Twelve screws hold a robot's elbow casing to its reducer by friction alone. Their heads would sink into the cast aluminium, so something has to go between.

- Screws: M6, class 12.9, on a 66 mm circle at even spacing, 15 kN each. Heads are 10 mm across and 6 high.
- They stand on the flat floor of an 80 mm bore. Midway between two of them a grease groove, 6 mm wide and 2.5 mm deep, crosses the floor from the bore's wall to the middle hole. The motor's spigot ends 9.5 mm above that floor.
- A gear shaft passes through a 28 mm hole in the middle.
- The casting should see no more than about 150 MPa.
- The joint must hold 612 N m, with a friction coefficient of 0.15, for the robot's life.
- 1,500 a year.

A bare head bears on only 44 mm² round its hole, and 15 kN would press there with 340 MPa. One flat ring under all twelve heads spreads this. Through 3 mm of steel the load widens to about 14 mm across, or 120 mm², and the casting sees about 125 MPa. The two screws beside the grease groove lose some 8 mm² to it, which makes about 135 MPa there.

The ring cannot be much thicker: 3 mm and the 6 mm heads leave just 0.5 mm under the motor's spigot. It must itself stand the 340 MPa under the heads, so it is 42CrMo4, cut by laser from heat-treated plate, tumbled and blackened.

The outside is 79 mm, which drops into the 80 mm bore and finds its own place. The inside is 48 mm. Twelve 6.6 mm holes take the screws. With the full 15 kN kept on each, the joint holds 12 × 15 kN × 0.15 × 33 mm = 890 N m.

The model, in build123d:

```python
"""J3 screw ring."""

import math
from collections import namedtuple
from build123d import *

LEAD_IN, FLARE = 0.5, math.tan(math.radians(30))
CLEAR = {2.5: 2.7, 3: 3.4, 4: 4.5, 5: 5.5, 6: 6.6, 8: 9, 10: 11, 16: 18}
PILOT_GROOVE_WIDTH = 2
PILOT_GROOVE_DEPTH = 1.2
THICK_SHEET = 3
Plug = namedtuple("Plug", "name thread grip nut_d nut body_d height outlet")
MIDDLE_POWER_PLUG = Plug("Middle power plug", 18, 7, 24, 11, 17, 20, 26)
SIGNAL_PLUG = Plug("Signal plug", 14, 7, 20, 12, 16, 21, 26)
Cap = namedtuple("Cap", "name flange body top waist height screw_r notch notch_height")
LARGE_CAP = Cap("Encoder cap", 89, 86, 77, 73, 28, 41, 20, 20)
Motor = namedtuple("Motor", "name size flange length plate pilot pcd screw shaft_d shaft cap power signal")
MIDDLE_MOTOR = Motor("Middle motor", 89, 12, 118, 10, 80, 100, 6, 14, 32, LARGE_CAP, MIDDLE_POWER_PLUG, SIGNAL_PLUG)
Reducer = namedtuple("Reducer", "name carrier_d length bore case_d case_end flange_d flange case_pcd case_screw case_angles carrier_pcd carrier_screw crank_r post_d sun_d ratio")
J3_REDUCER = Reducer("J3 reducer", 90, 53, 24, 108, 55, 134, (26, 41), 124, 5, [a * 30 + 15 for a in range(12)], 66, 6, 27, 20, 16, 129)
FRONT, BACK, LEFT, RIGHT, UP, DOWN = (Vector(v) for v in [(1, 0, 0), (-1, 0, 0), (0, 1, 0), (0, -1, 0), (0, 0, 1), (0, 0, -1)])


def at_z(z):
    return Plane.XY.offset(z)


def spot(point, way, across=None):
    """A frame at the point whose z runs that way."""
    way = Vector(way)
    across = across or (LEFT if abs(way.X) > 0.9 else FRONT - way * way.X)
    return Location(Plane(point, across, way))


def spaced(count, first=0):
    return [first + k * 360 / count for k in range(count)]


def polar(r, angle):
    return r * math.cos(math.radians(angle)), r * math.sin(math.radians(angle))


def circle_of(d, angles, centre=(0, 0)):
    return [(centre[0] + u, centre[1] + v) for u, v in (polar(d / 2, a) for a in angles)]


def on(plane, *pairs):
    """Sketch points as points of the piece."""
    return [plane.from_local_coords(p) for p in pairs]


def outline(corners, inset=0):
    """A sketch through corners (u, v, radius), drawn in by the inset."""
    points = [Vector(u, v) for u, v, _ in corners]
    sense = math.copysign(1, sum(a.cross(b).Z for a, b in zip(points, points[1:] + points[:1])))
    arcs = []
    for before, point, after, (*_, r) in zip(points[-1:] + points, points, points[1:] + points[:1], corners):
        a, b = (before - point).normalized(), (after - point).normalized()
        half, middle, convex = math.radians(a.get_angle(b)) / 2, (a + b).normalized(), math.copysign(1, b.cross(a).Z * sense)
        point += middle * (convex * inset / math.sin(half))
        r = r and max(r - convex * inset, 0.5)
        arcs.append((point + a * (r / math.tan(half)), point + middle * (r / math.sin(half) - r), point + b * (r / math.tan(half))))
    return joined(arcs)


def joined(arcs):
    edges = []
    for arc, following in zip(arcs, arcs[1:] + arcs[:1]):
        if (arc[2] - arc[0]).length > 1e-6:
            edges.append(Edge.make_three_point_arc(*arc))
        edges.append(Edge.make_line(arc[2], following[0]))
    return Face(Wire(edges))


def disc(d, centre=(0, 0)):
    return Face(Wire.make_circle(d / 2, Plane((*centre, 0))))


def half_section(points):
    """The (r, z) sketch of a round piece."""
    return Face(Wire.make_polygon([(r, 0, z) for r, z in points]))


def pad(at, sketch, start, end, mode=Mode.ADD):
    way = at(end).origin - at(start).origin
    extrude(at(start) * sketch, way.length, way.normalized(), mode=mode)


Bore = namedtuple("Bore", "kind name points way d depth pitch", defaults=[0])
Flat = namedtuple("Flat", "name plane way corners rise")


def drilled(name, points, way, d, depth):
    return Bore("drill", name, points, way, d, depth)


def drill_point(r):
    return r * math.tan(math.radians(20))


def bore_profile(cut):
    r, depth = cut.d / 2, cut.depth
    if cut.kind in ("tap", "ream"):
        core, deep = (r - cut.pitch / 2, depth + 2 * cut.pitch) if cut.pitch else (r - 0.1, depth + 1)
        return [(0, 0), (r, 0), (r, -depth), (core, -depth), (core, -deep), (0, -deep - drill_point(core))]
    if cut.kind == "flare":
        return [(0, 0), (r + depth * FLARE, 0), (r - FLARE, -depth - 1), (0, -depth - 1)]
    if cut.kind == "seat":
        return [(0, 0), (r + LEAD_IN, 0), (r, -LEAD_IN), (r, -depth), (0, -depth)]
    return [(0, 0), (r, 0), (r, -depth), (0, -depth - (drill_point(r) if cut.kind == "drill" else 0))]


def machine(cuts):
    """Takes the milled faces, then the bores, out of the part in hand."""
    for cut in cuts:
        if isinstance(cut, Flat):
            extrude(cut.plane * outline(cut.corners), cut.rise, cut.way, mode=Mode.SUBTRACT)
    for kinds in (("seat", "room"), ("sink", "thread", "flare"), ("drill", "ream", "tap", "tap through")):
        tools = [spot(point, cut.way) * Solid.revolve(half_section(bore_profile(cut)), 360, Axis.Z)
                 for cut in cuts if isinstance(cut, Bore) and cut.kind in kinds for point in cut.points]
        if tools:
            add(tools, mode=Mode.SUBTRACT)


Round = namedtuple("Round", "start outside inside cuts chamfer groove", defaults=[(), (), LEAD_IN, None])


def stepped(start, steps, side, chamfer):
    """One flank of a turned piece as (r, z), each proud corner chamfered; side is 1 outside, -1 inside."""
    points = []
    for k, (d, end) in enumerate(steps):
        ends = []
        for other in (k - 1, k + 1):
            drop = side * (d - steps[other][0]) / 2 if 0 <= other < len(steps) else chamfer
            ends.append(0 if drop <= 0 or not d or not chamfer else drop if drop < chamfer + 0.4 else chamfer)
        first, last = (size and max(size, chamfer) for size in ends)
        points += [(d / 2 - side * ends[0], start), (d / 2, start + first), (d / 2, end - last), (d / 2 - side * ends[1], end)]
        start = end
    return [p for p, before in zip(points, [(-1, 0)] + points) if math.dist(p, before) > 1e-6]


def flanks(shape):
    inside = shape.inside or [(0, shape.outside[-1][1])]
    return stepped(shape.start, shape.outside, 1, shape.chamfer), stepped(shape.start, inside, -1, shape.chamfer)


def turn(shape):
    outside, inside = flanks(shape)
    revolve(half_section(outside + inside[::-1]), Axis.Z)
    if shape.groove:
        d, z = shape.groove
        pad(at_z, disc(d + 1) - disc(d - 2 * PILOT_GROOVE_DEPTH), z - PILOT_GROOVE_WIDTH / 2, z + PILOT_GROOVE_WIDTH / 2, Mode.SUBTRACT)


CENTRE = (0, 0)


def carrier_screws(reducer, centre=CENTRE):
    return circle_of(reducer.carrier_pcd, spaced(12, 15), centre)


def through_holes(points, screw, start, end):
    return drilled("screw holes", on(at_z(end), *points), UP, CLEAR[screw], end - start)


J3_SCREW_RING = Round(0, [(MIDDLE_MOTOR.pilot - 1, THICK_SHEET)], [(48, THICK_SHEET)], [through_holes(carrier_screws(J3_REDUCER), 6, 0, THICK_SHEET)], 0)
shape = J3_SCREW_RING

with BuildPart() as piece:
    turn(shape)
    machine(shape.cuts)

result = piece.part
```
